Two end legs hang from the deck of a 91 kg ceiling vehicle and carry it when it stands off its rail. Millimetres: y across from the vehicle's middle, z up from the floor.

- Deck underside z 638: M6 screws y −135/−60/100/205, 6 mm dowels y −100/150. A 70 mm flange, 10 deep, hangs there at y 0 and crosses the leg.
- M6 tie bars (y/z): −199/432, −199/580, 221/432.
- M5: pod guard y −72/−28, z 43/64; drive y 15, z 398/562.
- M4: liner y −180/206, z 60/352/610; scanner y −3/33, z 145; cable holders −188/611, −184/471, −169/352, −34/352, 5/263, 5/181, 33/556.
- Covers: inside y −207 to 237, above z 6, corners R32; M4 edge screws z 70/220/375/630; floor openings 56 long at y −135/165.
- A flap sweeps through at z 13–21, y −68 to 108; a screw head on it, y −66 to −19, reaches z 24.1; its buffer, y 10–35, reaches z 51.
- Standing load 446 N each.
- Light; 600 a year.

Equipment bolts to both faces and the deck to the top edge, so the leg is one flat plate, milled from aluminium 6061-T6. At 10 mm thick it keeps 2 mm of metal on each side of the M6 threads in its top edge.

Four windows with 20 mm corners take out about 4.1 kg. What remains follows the screws: a 60 mm upright in the middle carries the drive and scanner, and a 30 mm crossbar at z 352 takes the liner and cable holders.

Two feet, 40 mm long, reach 7 mm down through the openings in the cover, so the covers never touch the floor. Each foot bears 446 / 2 / (40 × 10) = 0.6 MPa.

A notch 14 mm deep in the top edge clears the deck's flange by 4 mm. At the bottom, one notch up to z 26 passes the flap with 5 mm to spare and the screw head on it with 1.9 mm, and a narrow one up to z 55 passes its buffer with 4 mm.

CAD program (build123d, mm):

```python
"""Leg. Stands across x; y and z are the vehicle's."""

import math
from build123d import *

def grid(xs, ys):
    return [(x, y) for x in xs for y in ys]


def both(half, middle=0):
    return (middle - half, middle + half)


def polar(radius, angle):
    return (radius * math.cos(math.radians(angle)), radius * math.sin(math.radians(angle)))


def swung(points, angle):
    c, s = polar(1, angle)
    return [(c * x - s * y, s * x + c * y, *radius) for x, y, *radius in points]


def about(centres, pattern):
    return [(cx + x, cy + y) for cx, cy in centres for x, y in pattern]


def mount_screws(mounts):
    return [spot for x, y, heading, _ in mounts.values() for spot in about([(x, y)], swung([MOUNT_SCREW], heading))]


CLEAR = {2.5: 2.9, 3: 3.4, 4: 4.5, 5: 5.5, 6: 6.6}
PIN_PRESS = 0.02
EDGE_TAP_DEEP = 12  # M4 in a plate's edge
MOUNT_SCREW = (-9, 0)
DECK_Z = 638
DECK_FAR = 228
LEG_T = 10
LEG_Z = 7
FOOT_Y, FOOT_L = (-135, 165), 40  # off the rail it stands on these, with the covers clear
LEG_NEAR, LEG_FAR = -206, 236
LEG_SCREW_Y, LEG_DOWEL_Y, LEG_DOWEL, LEG_TAP_DEEP = (-135, -60, 100, 205), (-100, 150), 6, 18
LEG_WINDOWS = grid(((-168, -15), (45, 210)), ((80, 337), (367, 597)))
TIE_W = 14
TIE_BARS = [(LEG_NEAR + TIE_W / 2, 432), (LEG_NEAR + TIE_W / 2, 580), (DECK_FAR - TIE_W / 2, 432)]  # y, z
LINER_SCREWS = grid((-180, 206), (60, 352, 610))
KINGPIN_FLANGE = 70
DROP_Y = -50
DROP_Z = 28
DROP_BLOCK_SCREWS = grid(both(22), (15, 36))
SWAY_PAD_H = 30
DROP_NOTCHES = [((DROP_Y - 22, DROP_Y + 168), DROP_Z - 2), ((4, 42), DROP_Z + SWAY_PAD_H - 3)]  # y, top: for the arm, for its pad
DRIVE_Y = 15
DRIVE_Z = 480
DRIVE_SCREWS = grid([0], both(82))
SCANNER_Y = 15
SCANNER_Z = 120
SCANNER_SHELF_SCREWS = grid(both(18, SCANNER_Y), [SCANNER_Z + 25])
WALL = 3
FOOT_R = 35
LEG_COVER_SCREW_Z = (70, 220, 375)
UPPER_COVER_SCREW_Z = 630
LEG_MOUNTS = {"leg 1": (-188, 620, 90, 4), "leg 2": (-184, 480, 90, 4), "leg 3": (-160, 352, 0, 4), "leg 4": (-25, 352, 0, 4), "leg 5": (5, 272, 90, 4),
              "leg 6": (5, 172, -90, 4)}  # y, z
HOIST_POST = (33, 556)
UP = (0, 0, 1)
FAR = (0, 1, 0)
RIGHT = (1, 0, 0)
CENTRE = [(0, 0)]
CUT = Mode.SUBTRACT


def outline(points):
    """A sketch through corners (x, y) or (x, y, radius)."""
    with BuildSketch() as sketch:
        Polygon(*[p[:2] for p in points], align=None)
        for x, y, *radius in points:
            if radius:
                fillet(sketch.vertices().sort_by_distance((x, y, 0))[0], radius[0])
    return sketch.sketch


def rectangle(xs, ys, *radius):
    return [(xs[0], ys[0], *radius), (xs[1], ys[0], *radius), (xs[1], ys[1], *radius), (xs[0], ys[1], *radius)]


def push(sketch, span, axis="Z", mode=Mode.ADD):
    """Extrudes a sketch over a span. Its coordinates are y, z along X; x, z along Y; x, y along Z."""
    start, end = sorted(span)
    plane, way = {"X": (Plane.YZ.offset(start), RIGHT), "Y": (Plane.XZ.offset(-start), FAR), "Z": (Plane.XY.offset(start), UP)}[axis]
    extrude(plane * sketch, end - start, dir=way, mode=mode)


def prism(points, span, axis="Z", mode=Mode.ADD):
    push(outline(points), span, axis, mode)


def rod(diameter, span, at=CENTRE, axis="Z", mode=Mode.ADD):
    with BuildSketch() as sketch:
        with Locations(*at):
            Circle(diameter / 2)
    push(sketch.sketch, span, axis, mode)


def holes(diameter, span, at=CENTRE, axis="Z"):
    rod(diameter, span, at, axis, CUT)


through, corner = both(LEG_T / 2), FOOT_R - WALL + 1
cover_screws = grid([0], (*LEG_COVER_SCREW_Z, UPPER_COVER_SCREW_Z))
feet = [point for y in FOOT_Y for near, far in [both(FOOT_L / 2, y)] for point in ((near, LEG_Z, 6.5), (near, 0), (far, 0), (far, LEG_Z, 6.5))]
with BuildPart() as part:
    prism([(LEG_NEAR, LEG_Z, corner), *feet, (LEG_FAR, LEG_Z, corner), (LEG_FAR, DECK_Z), (LEG_NEAR, DECK_Z)], through, "X")
    for ys, zs in LEG_WINDOWS:
        prism(rectangle(ys, zs, 20), through, "X", CUT)
    prism(rectangle(both(KINGPIN_FLANGE / 2), both(14, DECK_Z), 6.5), through, "X", CUT)
    for ys, top in DROP_NOTCHES:
        prism(rectangle(ys, both(top), 6.5), through, "X", CUT)
    holes(6, (DECK_Z - LEG_TAP_DEEP, DECK_Z), grid([0], LEG_SCREW_Y))
    holes(LEG_DOWEL - PIN_PRESS, (DECK_Z - 2 * LEG_DOWEL, DECK_Z), grid([0], LEG_DOWEL_Y))
    holes(CLEAR[6], through, TIE_BARS, "X")
    holes(5, through, about([(DROP_Y, DROP_Z)], DROP_BLOCK_SCREWS) + about([(DRIVE_Y, DRIVE_Z)], DRIVE_SCREWS), "X")
    holes(4, through, [*LINER_SCREWS, *SCANNER_SHELF_SCREWS, *mount_screws(LEG_MOUNTS), HOIST_POST], "X")
    holes(4, (LEG_NEAR, LEG_NEAR + EDGE_TAP_DEEP), cover_screws, "Y")
    holes(4, (LEG_FAR - EDGE_TAP_DEEP, LEG_FAR), cover_screws, "Y")

result = part.part
```
